- Purpose: a smooth finger rest on top of a model helicopter's rotor head. A hand steadies the stopped rotor there, or picks the machine up by it.
- It stands on the hub's flat top, 5.8 mm in diameter, with an M2 thread down the centre.
- That thread opens into a window 4.2 mm below the top. A rocking part moves in the window, so nothing may project into it.
- The transport case's lid is 30 mm above the hub's top.
- Load: 20 N from a finger, also at the very edge. The whole machine weighs about 5 N.
- It turns with the rotor at 2,400 rpm, so it must run true.
- Quantity: 1,000 a year.

A round part that must run true is turned, here from 6061-T6. The stem comes first and the dome second.

The dome is 14.4 mm across, wide enough for a fingertip, with a spherical top of 12 mm radius. It rises 4.5 mm above the hub. A neck of 5.8 mm matches the hub's flat and holds the rim 1.4 mm clear of it. Left plain, the rim would be a band 0.7 mm high with sharp edges, the lower one square just where fingers hook under it to lift the machine. Both edges are therefore rounded to 0.3 mm.

The M2 stem is 3.8 mm long, so it stops 0.4 mm short of the window. A relief under the neck lets the shoulder seat fully. A hand that turns the rotor by the dome can unscrew a dry thread, and a loose button can fly off at 2,400 rpm. The stem therefore goes in with a small drop of medium-strength threadlocker, kept off its tip so that none runs into the window.

Pressing 20 N on the rim, 7.2 mm out, tips the button about the neck's edge at 2.9 mm and pulls the stem with 20 x 4.3 / 2.9 = 30 N. On the relief's 1.44 mm diameter that is 18 MPa.

The part in build123d (millimetres):

```python
"""Button."""

from build123d import *

BUTTON_STEM = 3.8
HUB_CHEEK = 2.9
X, Y, Z = Vector(1, 0, 0), Vector(0, 1, 0), Vector(0, 0, 1)


def at(point, z_dir=Z, x_dir=None):
    z_dir = Vector(z_dir).normalized()
    x_dir = Vector(x_dir) if x_dir is not None else (Y if abs(z_dir.X) > 0.9 else X)
    return Location(Plane(Vector(point), x_dir - z_dir * x_dir.dot(z_dir), z_dir))


def outline(corners, plane=Plane.XY):
    """A polygon; a third number rounds that corner."""
    with BuildSketch(plane) as sketch:
        Polygon(*[c[:2] for c in corners], align=None)
        for c in corners:
            if len(c) > 2:
                fillet(sketch.vertices().sort_by_distance((c[0], c[1], 0))[0], c[2])
    return sketch.sketch


def turn(profile, origin=(0, 0, 0), axis=Z, mode=Mode.ADD):
    """Revolves (radius, height) corners about the axis."""
    across = Plane(at(origin, axis)).x_dir
    revolve(outline(profile, Plane(Vector(origin), across, across.cross(axis))), Axis(origin, axis), mode=mode)


with BuildPart() as button:
    with BuildSketch(Plane.XZ) as dome:
        with Locations((0, -7.5)):
            Circle(12)
        Polygon((0, 1.4), (7.2, 1.4), (7.2, 5.4), (0, 5.4), align=None, mode=Mode.INTERSECT)
        fillet(dome.vertices().sort_by(Axis.X)[-2:], 0.3)  # both edges of the rim, where fingers lift
    revolve(axis=Axis.Z)
    # neck and M2 stem, which is fitted with threadlocker
    turn([(0, -BUTTON_STEM), (0.75, -BUTTON_STEM), (1, 0.25 - BUTTON_STEM), (1, -1), (0.72, -1), (0.72, 0), (HUB_CHEEK, 0), (HUB_CHEEK, 1.5), (0, 1.5)])

result = button.part
```
